We need the belt-side half of the electronics box on a powered exoskeleton's waist belt, 2,000 a year, worn in rain from -10 to 40 °C beside a lithium battery. From the centre of its belt face, with x down and z away from the back, it carries a 1.6 mm circuit board on ST2.2 screws at (30, ±38), (-42, ±38) and (8, ±15.5) and a heat sink at (43.5, -48.1) and (35, -68.9), both with undersides at z = 6.5, and it guides a 5.5 mm ejector spring of 24 N at (10, 50), whose plunger comes down to z = 10.9. The housing's 107 × 169 mm flange closes it at z = 3.5 over a foam strip 2.5 mm high, drawn down by ST2.9 screws from the belt at (-40, ±62) and (10, ±62), while two leg cables enter through 26 × 10 mm oval grommets, their long side along y, at (-16, ±66) and may be pulled with 100 N.

The battery and the heat sink call for a flame-retardant plastic, and the many supports call for moulding, so this is a shallow PC-ABS V0 tray. Its floor is 1.8 mm thick. That leaves 1.7 mm under the housing's flange, which squeezes the 2.5 mm foam by a third.

Eight bosses, 4.6 mm across at the top, lift board and heat sink to 6.5 mm. Their 1.7 mm pilots stop 1 mm short of the belt face, so these holes let no sweat in. A taller sleeve, 9 mm outside, keeps the ejector spring upright and ends at the plunger's lowest point.

Water that still gets in must get out. Two notches, 4 mm wide and 0.8 mm deep, cut the rim at the end that hangs lowest. A rib 16 mm wide and 4 mm high stands behind each and stops spray from shooting straight in. The oval slots leave a full edge of floor for the grommets' rims to pull against.

The model, in build123d:

```python
"""Box base. Its belt face lies at z = 9.5, so all heights here are 9.5 more than the brief's; x and y are the same."""

import math
from build123d import *

WALL, THIN_WALL = 1.8, 1.5
DRAFT = math.tan(math.radians(1))
SHUT_DRAFT = math.tan(math.radians(3.2))  # where steel shuts on steel
RIB_T = 1.4
TAP_CLEAR = 3.3
SMALL_TAP_L = 6.5
SMALL_PILOT = 1.7
SMALL_BOSS_D = 4.6
BOX_Z = 9.5
BOX_SEAM = 13
BOX_FLANGE = (109, 171, 8)
BOX_SCREWS = [(x, y) for x in (-40, 10) for y in (-62, 62)]
EJECTOR_AT = (10, 50)
EJECTOR_D = 9
EJECTOR_TRAVEL = 4
COLLAR_Z = 26.2
EJECTOR_SPRING_D = 5.5
INLET_X = -16
INLET_Y = 66
INLET = (26, 10)
DRAIN_YS, DRAIN, BAFFLE_X, BAFFLE = (-50, 50), (4, 0.8), 49.2, (16, 4)  # at the end that is lowest when worn, each behind a rib; wide, high
SINK_AT = (36, -58.5)
SINK_HOLES = [(7.5, 10.4), (-1, -10.4)]
MAIN_AT, MAIN_BOARD, MAIN_HOLES, MAIN_Z = (-6, 0), (80, 84, 1.6), (72, 76), 16
BLADE_SCREWS = [(8, -15.5), (8, 15.5)]  # the circuit board's two middle screws


def grid_of(centre, pitch):
    return [(centre[0] + i * pitch[0] / 2, centre[1] + j * pitch[1] / 2) for i in (-1, 1) for j in (-1, 1)]


def oblong(x0, x1, y0, y1, r):
    return [(x0, y0, r), (x1, y0, r), (x1, y1, r), (x0, y1, r)]


def inset(corners, by):
    """The outline with its sides moved inward, all alike or each by its own amount."""
    by = by if isinstance(by, (tuple, list)) else [by] * len(corners)
    out = []
    for k, (x, y, r) in enumerate(corners):
        a, b = (Vector(x, y) - Vector(corners[k - 1][:2])).normalized(), (Vector(corners[(k + 1) % len(corners)][:2]) - Vector(x, y)).normalized()
        turn = a.cross(b).Z
        p = Vector(x, y) + (b * by[k - 1] - a * by[k]) / turn
        out.append((p.X, p.Y, max(r - math.copysign(min(by[k - 1], by[k]), turn), 0.5)))
    return out


def rim(corners, z=0):
    """The outline as a wire at height z."""
    arcs = []
    for k, (x, y, r) in enumerate(corners):
        p = Vector(x, y, z)
        a, b = (Vector(*corners[k - 1][:2], z) - p).normalized(), (Vector(*corners[(k + 1) % len(corners)][:2], z) - p).normalized()
        half = math.acos(a.dot(b)) / 2
        arcs.append((p + a * (r / math.tan(half)), p + (a + b).normalized() * (r / math.sin(half) - r), p + b * (r / math.tan(half))))
    return Wire([e for k, arc in enumerate(arcs) for e in (Edge.make_line(arcs[k - 1][2], arc[0]), Edge.make_three_point_arc(*arc))])


def drafted(corners, *levels):
    """A solid through the outline at levels (z, inset)."""
    return Solid.make_loft([rim(inset(corners, by), z) for z, by in levels], ruled=True)


def slab(corners, z, thick):
    return Solid.extrude(Face(rim(corners, z)), (0, 0, thick))


def tapered(corners, z0, z1, slope=DRAFT):
    """The outline at z0, narrowing toward z1."""
    return drafted(corners, *sorted([(z0, 0), (z1, abs(z1 - z0) * slope)]))


def post(at, d, z0, z1, slope=DRAFT / 2):
    """A boss or core pin, d across at z0, that widens toward z1."""
    return Solid.make_cone(d / 2, d / 2 + abs(z1 - z0) * slope, abs(z1 - z0), Plane((*at, z0), z_dir=(0, 0, z1 - z0))) if slope else Solid.make_cylinder(d / 2, abs(z1 - z0), Plane((*at, min(z0, z1))))


def flange_plan():
    return oblong(-BOX_FLANGE[0] / 2, BOX_FLANGE[0] / 2, -BOX_FLANGE[1] / 2, BOX_FLANGE[1] / 2, BOX_FLANGE[2])


MAIN_SCREWS = grid_of(MAIN_AT, MAIN_HOLES) + BLADE_SCREWS
SINK_SCREWS = [(SINK_AT[0] + x, SINK_AT[1] + y) for x, y in SINK_HOLES]
EJECTOR_Z, EJECTOR_SPARE = COLLAR_Z - EJECTOR_TRAVEL - THIN_WALL, 0.3  # its underside; how much further it can be pressed
INLETS = [oblong(INLET_X - INLET[1] / 2, INLET_X + INLET[1] / 2, s * INLET_Y - INLET[0] / 2, s * INLET_Y + INLET[0] / 2, 4.5) for s in (-1, 1)]


def drains():
    return [tapered(oblong(BOX_FLANGE[0] / 2 - 4, BOX_FLANGE[0] / 2 + 1.5, y - DRAIN[0] / 2, y + DRAIN[0] / 2, 0.5), BOX_SEAM + 1, BOX_SEAM - DRAIN[1], SHUT_DRAFT) for y in DRAIN_YS]


floor = BOX_Z + WALL
with BuildPart() as base:
    add(drafted(flange_plan(), (BOX_Z, 0.8), (BOX_Z + 0.8, 0.1), (BOX_SEAM - 0.5, 0), (BOX_SEAM, 0.5)))
    add(drafted(flange_plan(), (floor, 2.7), (BOX_SEAM, 2.6)), mode=Mode.SUBTRACT)
    add([tapered(oblong(BAFFLE_X - RIB_T / 2, BAFFLE_X + RIB_T / 2, y - BAFFLE[0] / 2, y + BAFFLE[0] / 2, 0.55), floor, floor + BAFFLE[1]) for y in DRAIN_YS])
    for at in MAIN_SCREWS + SINK_SCREWS:
        add(post(at, SMALL_BOSS_D, MAIN_Z, floor, DRAFT))
        add(post(at, SMALL_PILOT, MAIN_Z + MAIN_BOARD[2] - SMALL_TAP_L - 0.6, MAIN_Z), mode=Mode.SUBTRACT)
    add(post(EJECTOR_AT, EJECTOR_D, EJECTOR_Z - EJECTOR_SPARE, floor, DRAFT))  # holds the ejector's spring
    add(post(EJECTOR_AT, EJECTOR_SPRING_D + 0.4, floor, EJECTOR_Z, DRAFT), mode=Mode.SUBTRACT)
    add([post(at, TAP_CLEAR, BOX_Z, floor, 0) for at in BOX_SCREWS] + [slab(slot, BOX_Z, WALL) for slot in INLETS] + drains(), mode=Mode.SUBTRACT)

result = base.part
```
